- A spring and brake pad between a small carriage and the hardened steel bar that it slides on, in a height gauge.
- Datum: the axis of an M5 thumb screw, which comes through the carriage's side wall at mid-length and points at the bar's edge. Its flat tip is 4 mm across.
- Between the bar's edge and that wall there is 1.5 mm of room, 10.1 mm wide. The wall is 7 mm thick and 33 mm long, and 2 mm is free beyond each end.
- With the screw slack, the part presses on the bar with about 7 N, so the carriage doesn't drop or rattle.
- With the screw tight, it passes on 300 N and leaves no mark on the bar.
- It travels with the carriage in both directions.
- Light oil, fine dust, 10 to 35 °C.
- Yearly need: 2,000.

The strip has to be a soft spring when free and a solid pad when locked, within 1.5 mm. I bend it from phosphor bronze 0.3 mm thick and 9.5 mm wide, which is softer than the hardened bar and doesn't mark it.

A flat 6 mm long in the middle lies on the bar, under the screw's tip. The locking force goes straight through it: 300 / 12.6 = 24 MPa. On both sides the strip bows out and rests against the carriage wall 12 mm from the middle. With the screw slack, the flat arches slightly and bears on its two ends, 9 mm from the tops of the bows. Loaded there, the strip gives about 9.7 N/mm, so 0.1 mm of wear costs about 1 N. At 7 N the bending stress is 3.5 x 9 / 0.143 = 220 MPa, which spring-hard bronze stands.

The model shows the strip free, as it is bent. Only as high as the room, 1.5 mm from the flat to the tops of the bows, it would press with 0 N instead of 7 N. So it is 7 / 9.7 = 0.7 mm higher, 2.2 mm in all. The legs beyond the bows swing about 0.5 mm towards the bar as the strip is pressed in, so when free they drop only 0.6 mm from the bows to the hooks. Fitted, they drop 1.1 mm, which leaves them 0.1 mm clear of the bar.

The ends hook outwards over the carriage's ends with 0.4 mm of clearance, or about 0.6 mm once the strip is pressed in and the hooks lean out, so the carriage takes the strip along without any fastener. The blank is laser-cut, and its bends have an inside radius of two thicknesses.

The model, in build123d:

```python
"""Carriage gib, drawn free, as it is bent; fitted, it is pressed down to GIB_ROOM.

X is the screw's axis, pointing away from the bar; x = 0 is the middle of the strip's thickness at the flat.
"""

from build123d import *

GIB_ROOM = 1.5
SLIDER_L = 96
GIB_T, CARRIAGE_GIB_T, GIB_W, GIB_HOOK = 0.5, 0.3, 9.5, 4
HUMP_Z, HUMP_SPAN, HUMP_H = 26, 29, 0.05  # the HUMP sizes and SLIDER_GIB are another strip's; this part doesn't use them
HUMP_TOP = 12
CARRIAGE_L = 33
PRELOAD, LEG_SWING = 0.7, 0.5  # pressing the strip in takes up the first and swings its end legs by the second
SLIDER_HOOK, CARRIAGE_HOOK = ((length + GIB_T) / 2 + 0.3 for length in (SLIDER_L, CARRIAGE_L))
SLIDER_GIB, CARRIAGE_GIB = ([(x, -y) for x, y in half[::-1]] + half for half in (
    [(0, HUMP_Z - HUMP_SPAN / 2), (HUMP_H, HUMP_Z - HUMP_TOP / 2), (HUMP_H, HUMP_Z + HUMP_TOP / 2), (0, HUMP_Z + HUMP_SPAN / 2),
     (0, SLIDER_HOOK), (GIB_HOOK, SLIDER_HOOK)],
    [(0, 3), (GIB_ROOM - CARRIAGE_GIB_T + PRELOAD, 12), (0.1 + PRELOAD + LEG_SWING, CARRIAGE_HOOK),
     (GIB_HOOK + PRELOAD + LEG_SWING, CARRIAGE_HOOK)]))
points = CARRIAGE_GIB
thickness = CARRIAGE_GIB_T
width = GIB_W

with BuildPart() as part:
    with BuildLine() as path:
        FilletPolyline(*points, radius=2.5 * thickness)
    with BuildSketch(Plane(points[0], x_dir=(0, 0, 1), z_dir=Vector(points[1]) - Vector(points[0]))):
        Rectangle(width, thickness)
    sweep(path=path.wire())

result = part.part
```
